Front plate of a robot's picking tool; it closes the housing and holds the gripper.

- Datum: the tool's axis, x up. The housing's mouth spans x -29 to 42 and y ±28, with corners of 2.7 mm radius.
- Housing: four holes for 2.2 x 9.5 mm tapping screws at x = -26.3 and 39.3, y = ±25.3; 7.5 mm deep.
- Gripper: its flat front lies against the inner face, centred at x = -10. Four M3 threads, 8 mm deep, 24 mm apart in x and 28 in y, for screws 10 mm long.
- Two jaws pass through, 14 mm wide in x. Their outer faces move between 9.5 and 15.5 mm from the middle in y.
- The fingers start 7 mm ahead of the gripper's front.
- Load: about 1 N m from a swinging truss. Damp air, sap.
- 2,000 needed yearly.

The gripper's closing force stays inside the gripper, so this plate only carries weight. Over screws 24 mm apart, 1 N m pulls two of them with about 20 N each. A flat plate of 3 mm in glass-filled PBT does that, and leaves 4 mm of air before the fingers.

Thickness also suits the screws: the M3 x 10 enter the gripper by 7 of its 8 mm, and the tapping screws enter the housing by 6.5 of 7.5.

The outline follows the mouth, 71 x 56 mm. One opening of 16 x 33 mm serves both jaws and clears them by 1 mm all round at full opening. It leaves 2.3 mm of plastic beside the gripper's 3.4 mm holes. The tool isn't sealed here.

Every opening runs straight through, so a simple two-part mould forms the piece complete, with no drilling.

The model, in FreeCAD:

```python
"""Tool lid."""

import FreeCAD as App
import Part
from FreeCAD import Vector

CLEAR = {2: 2.4, 2.5: 2.9, 3: 3.4, 4: 4.5, 5: 5.5, 6: 6.6}
SHELL_W = 56
SHELL_ROUND = 2.7
LID_T = 3
SHELL_LOW = -29
SHELL_HIGH = 42
LID_SCREWS = [(x, side * (SHELL_W / 2 - SHELL_ROUND)) for x in (SHELL_LOW + SHELL_ROUND, SHELL_HIGH - SHELL_ROUND) for side in (1, -1)]
GRIPPER_X = -10
GRIPPER_HOLES = (24, 28)
JAW, JAW_STROKE, GRIP_GAP = (14, 4, 24), 6, 19  # the gap lies between the shut fingers


def rounded_plate(x, length, width, radius):
    """A plate of the lid's thickness, centred on (x, 0), with round corners."""
    plate = Part.makeBox(length, width, LID_T, Vector(x - length / 2, -width / 2, 0))
    corners = [e for e in plate.Edges if e.BoundBox.ZLength > LID_T / 2]
    return plate.makeFillet(radius, corners)


lid = rounded_plate((SHELL_LOW + SHELL_HIGH) / 2, SHELL_HIGH - SHELL_LOW, SHELL_W, SHELL_ROUND)

cuts = [Part.makeCylinder(CLEAR[2] / 2, LID_T, Vector(x, y, 0)) for x, y in LID_SCREWS]
cuts.append(rounded_plate(GRIPPER_X, JAW[0] + 2, GRIP_GAP + 2 * JAW_STROKE + 2, 1))
for i in (-1, 1):
    for j in (-1, 1):
        place = Vector(GRIPPER_X + i * GRIPPER_HOLES[0] / 2, j * GRIPPER_HOLES[1] / 2, 0)
        cuts.append(Part.makeCylinder(CLEAR[3] / 2, LID_T, place))

result = lid.cut(cuts)
Part.show(result)
```
